On the front of the station stands a hollow column with the parcel door and the screen. Design its side panel; one design should serve left and right.

x is measured from the column's centreline, z from the ground, y forward from the cabinet's front wall.
- The column's front is a flat 1.2 mm steel sheet with its back at y 252.6. Its edge runs straight up at x 340 from z 60 to 1,735, then slopes inward to x 274 at z 1,934.5.
- A flat steel cap, 550 mm wide, closes the top from z 1,931.8.
- A steel angle joins the panel's rear edge to the wall.

The panel carries the front sheet's edge, stands in the rain and gets the odd knock from passers-by. 120 a year.

The panel follows the front sheet's edge, so it has one change of direction, at z 1,735. I fold it there by about 18 degrees from a single sheet. Two sheets would need a weld across the most visible and wettest line of the column.

The material is 1.2 mm DC01 steel, as thick as the front, so both edges melt evenly when they are welded, and it bends easily to an inside radius of 1.2 mm. Bare DC01 rusts in the rain, so the column is painted after welding. The fold and the welded edges stiffen the thin sheet against knocks.

The blank is a plain rectangle, 252.6 mm deep, which fills the space between cabinet wall and front sheet. The outer face is flush with the front's edge at x 340, and the upper end stops just under the cap. With no holes, and front and rear edges alike, the same panel can be turned over for the other side.

CAD program (CadQuery, mm):

```python
"""Column cheek. X runs forward from the middle of the depth (y 126.3 in the brief), Y is the brief's x, and Z is the height above the ground."""

import math
import cadquery as cq

DECK_Z = 2100
RIM_BOTTOM = -165
RIM_END = 875
TUBE = 40
POST_AT = 600
BASE_Z = 60
WALL_AT, WALL_T = POST_AT + TUBE / 2, 1.2  # the cut edges of all large sheets are broken 0.3 before coating, which isn't drawn
COLUMN_HALF = 340
COLUMN_NECK = 275
COLUMN_TOP, COLUMN_KNEE = DECK_Z + RIM_BOTTOM - 2, DECK_Z + RIM_BOTTOM - 200  # the column widens from its neck, at the top, down to the knee

COLUMN_DEPTH = RIM_END - WALL_AT - WALL_T
CHEEK_PATH = [(x - WALL_T / 2, z) for x, z in ((COLUMN_HALF, BASE_Z), (COLUMN_HALF, COLUMN_KNEE), (COLUMN_NECK, COLUMN_TOP - WALL_T - 0.2))]

# A sheet WALL_T thick, bent about X with inside radius WALL_T; its mid-line runs through CHEEK_PATH (y, z).
(foot_y, foot_z), (knee_y, knee_z), (top_y, top_z) = CHEEK_PATH
lean = math.atan2(knee_y - top_y, top_z - knee_z)
half_t = WALL_T / 2
knee_dz = half_t * math.tan(lean / 2)
top_dy, top_dz = half_t * math.cos(lean), half_t * math.sin(lean)

outer_knee = (knee_y + half_t, knee_z + knee_dz)
inner_knee = (knee_y - half_t, knee_z - knee_dz)

cheek = (
    cq.Workplane("YZ")
    .polyline([
        (foot_y + half_t, foot_z),
        outer_knee,
        (top_y + top_dy, top_z + top_dz),
        (top_y - top_dy, top_z - top_dz),
        inner_knee,
        (foot_y - half_t, foot_z),
    ])
    .close()
    .extrude((COLUMN_DEPTH - WALL_T) / 2, both=True)
    .edges(cq.selectors.NearestToPointSelector((0, *outer_knee)))
    .fillet(2 * WALL_T)
    .edges(cq.selectors.NearestToPointSelector((0, *inner_knee)))
    .fillet(WALL_T)
)

result = cheek
```
